- Holds the screw bearings of an electric cylinder and closes the lower end of its barrel. Datum: lower face, z = 0.
- A motor mount, 128 dia., covers that face. Its 46.95 spigot enters 8.5 and clamps the bearings' outer rings through a 0.5 shim; its three M6 screws lie on a 113 circle from 0°.
- Two bearings, 47 outside, fill z = 9 to 37. The 25 mm screw turns through them and on upward.
- Barrel: bore 82.55, wall 3.2, stands at z = 46. A 3 mm pin at radius 43.3, 180°, stands 4 out to clock it.
- Six M8 tie rods on a 105 circle from 30° end here in nuts 13 across flats, under the mount.
- A rubber buffer, 80 outside, 60 inside and 10 thick, is glued on top, inside the barrel.
- The space in the barrel must breathe through foam plugs, 9 x 12.
- Two 3 mm leads pass at radius 56, 180°.
- Bearings pull upward with 0.65 kN, 8.1 kN at the drive's peak.
- 480 a year, indoors.

Bearing bore and barrel spigot must share an axis, which turning gives; 6061-T6, anodised, is ample for the load.

The 47 bore is 37 deep and ends on a shoulder with a 41 opening. Inside the bearing's 1 mm chamfer that ring has 270 mm², so the peak pull of 8.1 kN presses it with 30 MPa, and the opening stays clear of the inner ring. Beyond it a 27 bore lets the screw through with 1 mm all round.

On top, a spigot of 82.45 x 8 centres the barrel. The pin is pressed into a 2.98 hole beside it.

The tie nuts sit in counterbores 20 wide and 16 deep, because the mount closes over them. These leave 1.5 of wall to the 128 outside.

Two 8 mm side holes at z = 32 take the foam plugs. Each meets a 4 mm hole from the top, at radius 29, so air reaches the barrel without passing the bearings. The buffer covers a fifth of that hole. Another 8 mm hole takes the leads.

The model, in CadQuery:

```python
"""Bearing housing."""

import math
import cadquery as cq

PITCH = {3: 0.5, 4: 0.7, 5: 0.8, 6: 1.0, 8: 1.25, 24: 3.0}
CLEAR = {3: 3.4, 4: 4.5, 5: 5.5, 6: 6.6, 8: 9.0}
DRILL_POINT, JIG_POINT = 140, 118
LEAD_IN = 0.5
THIRDS = (0, 120, 240)
PILLAR_TAP = 15
LEAD_WAY_D, LEAD_WAY_R = 8, 56  # for the two leads
BODY_D = 128
MOUNT_SPIGOT = 9
MOUNT_SCREW_R = 56.5
PORT_D = 8
PORTS = (60, 300)
HOUSING_H = 46
BEARING_D = 47
BEARING_W = 14
LIP_D, LIP_H, SCREW_WAY, HOUSING_SPIGOT = 41, 3, 27, 8
BREATHER_D, BREATHER_R, BREATHER_Z = 4, 29, 32
TIE_R = 52.5
TIE_NUT_BORE, TIE_NUT_SINK = 20, 16
BARREL_D = 88.9
BARREL_WALL = 3.175
BARREL_BORE = BARREL_D - 2 * BARREL_WALL  # honed to H8
SPIGOT_D = BARREL_BORE - 0.1
DOWEL_SEAT = 2.98
DOWEL_HOLE_L = 9
DOWEL_AT = (-43.3, 0)


def drill(d, depth, point=DRILL_POINT):
    """A drill down from the origin; it ends in the drill's point."""
    tip = depth + d / 2 / math.tan(math.radians(point / 2))
    return (
        cq.Workplane("XZ")
        .polyline([(0, 0), (0, -tip), (d / 2, -depth), (d / 2, 0)])
        .close()
        .revolve(360, (0, 0, 0), (0, 1, 0))
    )


def about_z(tool, angle):
    return tool.rotate((0, 0, 0), (0, 0, 1), angle)


def core(size, pitch=None):
    return round(size - (pitch or PITCH[size]) + 0.01, 1)


top, seat = HOUSING_H + HOUSING_SPIGOT, MOUNT_SPIGOT + 2 * BEARING_W

# body and spigot
housing = (
    cq.Workplane("XY")
    .circle(BODY_D / 2)
    .extrude(HOUSING_H)
    .faces("|Z")
    .edges()
    .chamfer(LEAD_IN)
    .faces(">Z")
    .workplane()
    .circle(SPIGOT_D / 2)
    .extrude(HOUSING_SPIGOT)
    .faces(">Z")
    .edges()
    .chamfer(LEAD_IN)
)

# bearing seat, lip and screw way
housing = (
    housing.faces("<Z")
    .workplane()
    .cboreHole(LIP_D, BEARING_D, seat, seat + LIP_H)
    .faces("<Z")
    .workplane()
    .hole(SCREW_WAY)
    .faces("<Z")
    .edges(cq.selectors.RadiusNthSelector(0))
    .chamfer(LEAD_IN)
)

# tie rods, pillar screws and lead way, from below
housing = (
    housing.faces("<Z")
    .workplane()
    .polarArray(TIE_R, 30, 360, 6)
    .cboreHole(CLEAR[8], TIE_NUT_BORE, TIE_NUT_SINK, HOUSING_H)
    .faces("<Z")
    .workplane()
    .polarArray(MOUNT_SCREW_R, 0, 360, 3)
    .hole(6, PILLAR_TAP)
    .faces("<Z")
    .workplane()
    .pushPoints([(-LEAD_WAY_R, 0)])
    .hole(LEAD_WAY_D, HOUSING_H)
)

# the blind threads are drilled three pitches deeper
tap_drill = (
    drill(core(6), PILLAR_TAP + 3 * PITCH[6])
    .rotate((0, 0, 0), (1, 0, 0), 180)
    .translate((MOUNT_SCREW_R, 0, 0))
)
for angle in THIRDS:
    housing = housing.cut(about_z(tap_drill, angle))

# the room under the piston breathes here
port = (
    drill(PORT_D, BODY_D / 2 - BREATHER_R + BREATHER_D / 2, JIG_POINT)
    .rotate((0, 0, 0), (0, 1, 0), 90)
    .translate((BODY_D / 2, 0, BREATHER_Z))
)
breather = drill(BREATHER_D, top - BREATHER_Z, JIG_POINT).translate((BREATHER_R, 0, top))
for angle in PORTS:
    housing = housing.cut(about_z(port, angle)).cut(about_z(breather, angle))

housing = housing.cut(
    drill(DOWEL_SEAT, DOWEL_HOLE_L, JIG_POINT).translate((*DOWEL_AT, HOUSING_H))
)

result = housing
```
